Two of these hold each gear case of a small robot car up against the underside of its deck, one on either flat side of the case. Taking the point midway between the case's two M3 screws as datum, the screws lie 8.75 mm above and below it, the deck's underside is 11.25 mm above, and the floor is 32.5 mm below. The deck is clear acrylic sheet, nominally 2.5 mm but varying by about a tenth, with an opening of 10.3 x 2.8 mm for this part, beside which the deck is also cut away on the side facing away from the case, to clear the upper screw's head or nut; the wheel's overhang pulls it down with 3 N, and 200,000 are needed a year.

The part must pass down through the deck, hang from it and take two screws. A flat T does all three, so it can be laser-cut from the deck's own 2.5 mm acrylic, with no bending and no second material.

The stem is 10 mm wide, leaving 0.3 mm of play in the opening. The crossbar is 15 mm wide and 5.5 mm high; its shoulders rest on the deck, 13.75 mm above the datum.

The screw holes are 3.6 mm. That lets the case move up or down by 0.3 mm, so it still seats against a thick or thin deck.

Beside a hole, 6.4 x 2.5 mm of stem remains. A 3 N pull gives 0.2 MPa there. The stem runs 4 mm past the lower screw's centre, and the outer corners are rounded to 2 mm.

CAD program (CadQuery, mm):

```python
"""Bracket. A T whose origin lies midway between its two holes; the crossbar lies on the deck."""

import cadquery as cq

CASE_W = 22.5
MOUNT_PITCH = 17.5
TYRE_D = 65
SHEET = 2.5
AXLE_Z = TYRE_D / 2
DECK_Z = AXLE_Z + CASE_W / 2
DECK_TOP = DECK_Z + SHEET
STEM_W = 10
STEM_END = 4
BAR_W = 15
BAR_H = 5.5
BRACKET_HOLE = 3.6  # lets the gear case be set against a thick or thin deck

shoulder, foot = DECK_TOP - AXLE_Z, -MOUNT_PITCH / 2 - STEM_END
bar = cq.Workplane("XY").center(0, shoulder + BAR_H / 2).rect(BAR_W, BAR_H).extrude(SHEET)
bracket = (
    cq.Workplane("XY")
    .center(0, (shoulder + foot) / 2)
    .rect(STEM_W, shoulder - foot)
    .extrude(SHEET)
    .union(bar)
    .edges("|Z")
    .edges("<Y or >Y")
    .fillet(2)
    .faces(">Z")
    .workplane(origin=(0, 0, SHEET))
    .pushPoints([(0, -MOUNT_PITCH / 2), (0, MOUNT_PITCH / 2)])
    .hole(BRACKET_HOLE)
)

result = bracket
```
